In a robot vacuum the brush unit floats up and down while the dust drawer stays put. This part carries dirt and air between them. Here x runs forward from the rear face of the fixed bulkhead, and heights are from the passage's axis.

- Brush unit's collar: 67.2 x 19.2 mm outside, corners 4.1, ending at x 16.2, with a bead 0.6 proud and 1.2 long at its end. About 6 mm of collar is free.
- The collar's end moves 9.6 up and 3.8 down, 2.4 forward and 0.6 back.
- Bulkhead: 2.4 thick, with a notch open below, its top at +11, 70.4 wide there and widening downward by 3 degrees a side.
- Drawer: flat front with a 63 x 15 opening, at x -2.1 there and leaning by 0.6 degrees, its foot farther back. It slides away to the rear and must seal each time it returns.
- A duct lies at +20; light contact is allowed.
- Suction to 3,000 Pa; dust, hair and damp.
- 50,000 a year.

The part must flex thousands of times, stretch over a bead and seal on a plain face. Silicone does all three, and can be stripped off the core that forms its folds.

The tube has a 0.9 mm wall. Its front end is 0.3 mm a side too small for the collar, so it grips, and it has a pocket for the bead. Two folds, 7.4 mm apart, take up the movement; their flanks are only 0.6 mm thick, so they load the floating unit little. At full lift the front fold bends against the duct by 1 to 3 mm, which is light. The contact of a bead all round is not: its top rises to 9.6 + 0.6 + 9.6 = 19.8, and leaves 0.2 mm under the duct for a 0.9 mm wall. So the brush unit's designer is asked to leave the bead off above +8, which leaves 0.8 mm, and the tube's wall is only 0.7 mm thick over the top of the collar's end.

The folds alone are too weak for full suction. In silicone of 2 to 3 MPa, 3,000 Pa bends the long walls inward by 4 to 6 mm each between collar and bulkhead, in a passage 19 mm high. So a hoop of 1 mm stainless wire, 67.8 x 19.8 mm outside and welded shut, lies in the valley between the folds, in a groove on the inside. The wall is thickened inward to 1.8 mm there, under a flat valley 2.2 mm wide. Thickened outward, it would fill the valley and leave the top wall about 1 mm short at full lift, where no bead holds it on the collar.

A flange of 76 x 28 mm, 1.2 thick, lies behind the bulkhead, so at its top and sides suction and the moving collar cannot pull the tube forward. Behind it a thin lip flares out to x -2.55. The drawer's front bends it back by about 0.4 mm, which seals without a latch of its own.

The flange's lower edge has nothing to bear on, as the notch is open there. The collar's foot moves 1.3 mm forward at full lift, and the lip is bent by only 0.3 mm below, so it can leave the drawer. So the designer of the robot's bottom cover is asked for a bar on its inside, 2.4 mm thick, 72 long and 9 high, which closes the notch up to -11. It backs the flange's lowest 3 mm and clears the tube by 0.3 mm; the cover goes on after the tube.

The bulkhead does not keep the flange from sliding inward on it. With no hoop there, its long sides sag by more than 5 mm at full suction, which bares the drawer's opening. So a second, equal hoop lies inside the tube where it passes the bulkhead, and the wall is thickened inward to 1.8 mm there too; that leaves 17.8 mm of height before the 15 mm opening. Both hoops are pushed in from the rear end, which stretches over them. Each hoop holds about 7.5 mm of the tube's length, which is 0.023 N/mm, and over 67 mm it gives by less than 0.7 mm.

The model below is the silicone alone, with the grooves for both hoops; the hoops are pieces of their own.

The model, in build123d:

```python
"""Bellows. Stretched over the bead on the brush unit's collar; two folds let the unit float; its flange lies behind the bulkhead, and the drawer (bin) bends its flared lip. Two wire hoops go into its grooves.
The origin is on the floor under the robot's middle: the bulkhead's rear face is at x -84.2, and the passage's axis at z 32."""

import math
from build123d import *

THIN = 1.6
DRAFT = 1
THROAT = (64, 16)
THROAT_Z = 32
COLLAR_X = -68
BULKHEAD_X = -84.2
BIN_X = -86
BELLOWS = [(COLLAR_X + 4.5, 0.6), (COLLAR_X + 2, 0.6), (COLLAR_X + 1.4, 1.3), (COLLAR_X - 0.4, 1.3), (COLLAR_X - 3.1, 4.4), (COLLAR_X - 5.7, 1.1), (COLLAR_X - 7.9, 1.1), (COLLAR_X - 10.5, 4.4), (COLLAR_X - 13.2, 1.1),
           (BULKHEAD_X - 1.2, 1.1), (BIN_X - 0.75, 3)]  # x, and how far it stands outside the collar
BELLOWS_WALL = 0.9  # 0.6 across the flanks of the folds
HOOPS = (COLLAR_X - 6.8, BULKHEAD_X + 1.2)  # x of the wire hoops: between the folds, and in the bulkhead's notch
HOOP_WIRE, HOOP_WALL = 1, 1.8  # the wall is thickened inward round the wire


def rect(x0, x1, y0, y1, radius=0):
    with BuildSketch() as outline:
        with Locations(((x0 + x1) / 2, (y0 + y1) / 2)):
            RectangleRounded(abs(x1 - x0), abs(y1 - y0), radius) if radius else Rectangle(abs(x1 - x0), abs(y1 - y0))
    return outline.sketch


def drafted(sketch, start, end, draft=DRAFT, on=Plane.XY):
    """The sketch extruded from one level to another: it has its size at start and narrows by the draft."""
    base, way = on.offset(start), math.copysign(1, end - start)
    solids = extrude(base * sketch, abs(end - start), dir=base.z_dir * way, mode=Mode.PRIVATE).solids()
    if draft:
        solids = [s.draft([f for f in s.faces() if abs(f.normal_at().dot(base.z_dir)) < 0.5], base, way * draft) for s in solids]
    return Part(solids)


def rise(sketch, start, end, draft=DRAFT, on=Plane.XY):
    """A wall, rib or boss, widest at start."""
    add(drafted(sketch, start, end, draft, on))


ALONG = Plane.YZ  # front views: u is y, v is z, levels are x


def throat(grow=0):
    return rect(-THROAT[0] / 2 - grow, THROAT[0] / 2 + grow, THROAT_Z - THROAT[1] / 2 - grow, THROAT_Z + THROAT[1] / 2 + grow, 2.5 + grow)


def bellows_tube(inset):
    return loft([(ALONG.offset(x) * throat(THIN + grow - inset)).face() for x, grow in BELLOWS], ruled=True, mode=Mode.PRIVATE)


with BuildPart() as bellows:
    add(bellows_tube(0))
    rise(throat(6), BULKHEAD_X, BULKHEAD_X - 1.2, 0, ALONG)
    add(bellows_tube(BELLOWS_WALL), mode=Mode.SUBTRACT)
    # thicker walls with the hoops' grooves; the tube stands 1.1 outside the collar at both
    inside = THIN + 1.1 - HOOP_WALL
    for x in HOOPS:
        rise(throat(THIN + 0.6) - throat(inside), x - HOOP_WIRE, x + HOOP_WIRE, 0, ALONG)
        add(drafted(throat(inside + HOOP_WIRE), x - HOOP_WIRE / 2, x + HOOP_WIRE / 2, 0, ALONG), mode=Mode.SUBTRACT)
    # a wall of 0.7 over the top of the collar's end, which rises close under the duct
    top = THROAT_Z + THROAT[1] / 2 + THIN + 1.1
    add(drafted(rect(COLLAR_X - 0.3, COLLAR_X + 3, -40, 40), top, top + 1, 0), mode=Mode.SUBTRACT)

result = bellows.part
```
